An outdoor machine's switchgear box has a flat steel lid, and rain and wash water must stay out.

- The box's mouth measures 159 mm front to back and 588 mm across, over its outer edges. The lid ends 1 mm short of the front edge.
- Front and rear edges are flanges 28 mm wide. The two sides are only the bare edges of 3 mm sheet.
- Four M6 screws hold the lid, 18 mm from the box's front and rear edges, each 32 mm from a side edge.
- With the lid screwed down, 2 mm remains between lid and box.
- The lid is bent 2 mm sheet, turned down only at its two short ends, and not perfectly flat.
- The seal stays on the lid when it is lifted for service.
- 300 a year; no costly tool.

Four screws on a 588 mm lid can't press hard everywhere, so the seal must be soft. Closed-cell foam yields under little force and soaks up no water. It is 3 mm thick and meant to be squeezed to 2, by a third of its height, to leave some reach for places where the lid bows.

Yet with four screws alone it doesn't seal midway between them. Even soft foam squeezed that far pushes back with about 0.02 N/mm², or 0.56 N per millimetre of flange, which would bow the flat lid some 45 mm over the 524 mm between screws; so the lid simply rises the 1 mm that frees the foam. So front and rear flange each need two more M6 screws, 87 mm either side of the middle. The foam has the holes for them; I ask the lid's designer for four more 6.6 mm holes, and the box's for four more M6 nuts under the flanges. A third of the span bows only 1/81 as much, under 0.6 mm, and the foam stays squeezed.

Nor does foam alone stop the screws at 2 mm: tightened, they crush it around them. So each of the eight passes through a steel spacer ring, 2 mm thick, 12 mm outside and 6.6 mm inside, in a 12 mm hole in the foam. The rings are glued to the lid like the frame, so that none drops into the switchgear when the lid is lifted.

I cut it as one closed frame. Strips would be cheaper in foam but would leave four corner joints to leak.

At front and rear the frame is 28 mm wide, like the flanges, so the 12 mm holes lie within the foam, with at least 4 mm of it left all round. At the sides it is 14 mm wide. The sheet's edge there is only 3 mm. The other 11 mm lie inboard of it, so they help only on the side where the lid sits too far out; on the opposite side the screws' 0.3 mm of play still leaves 2.7 mm of the edge under foam. The window's corners are rounded to 6 mm against tearing.

Laser cutting needs no die at this volume. The frame is glued to the lid.

CAD program (build123d, mm):

```python
"""Lid gasket, not yet squeezed. x points to the front: the box's rear edge lies at x = -447, its front edge at x = -288.
y = 0 is the middle of its width, and z = 0 the lid's underside, from which the foam hangs down."""

from build123d import *

WALL_Y, WALL_T = 300, 6
INSIDE = WALL_Y - WALL_T
REAR_X = -445
SKIN_T = 2
BOX_FRONT = -288
BOX_FLANGE = 28
LID_SCREWS = [(x, y) for x in (-429, -306) for y in (-262, -87, 87, 262)]
LID_RING_D = 12  # steel spacer rings, 2 thick, stop the lid when its screws are tightened
GASKET_T = 3
GASKET_W = 14

rear, front = REAR_X - SKIN_T, BOX_FRONT - 1
with BuildPart() as gasket:
    with BuildSketch():
        with Locations(((rear + front) / 2, 0)):
            Rectangle(front - rear, 2 * INSIDE)
            RectangleRounded(front - rear - 2 * BOX_FLANGE, 2 * (INSIDE - GASKET_W), 6, mode=Mode.SUBTRACT)
        with Locations(LID_SCREWS):
            Circle(LID_RING_D / 2, mode=Mode.SUBTRACT)
    extrude(amount=-GASKET_T)

result = gasket.part
```
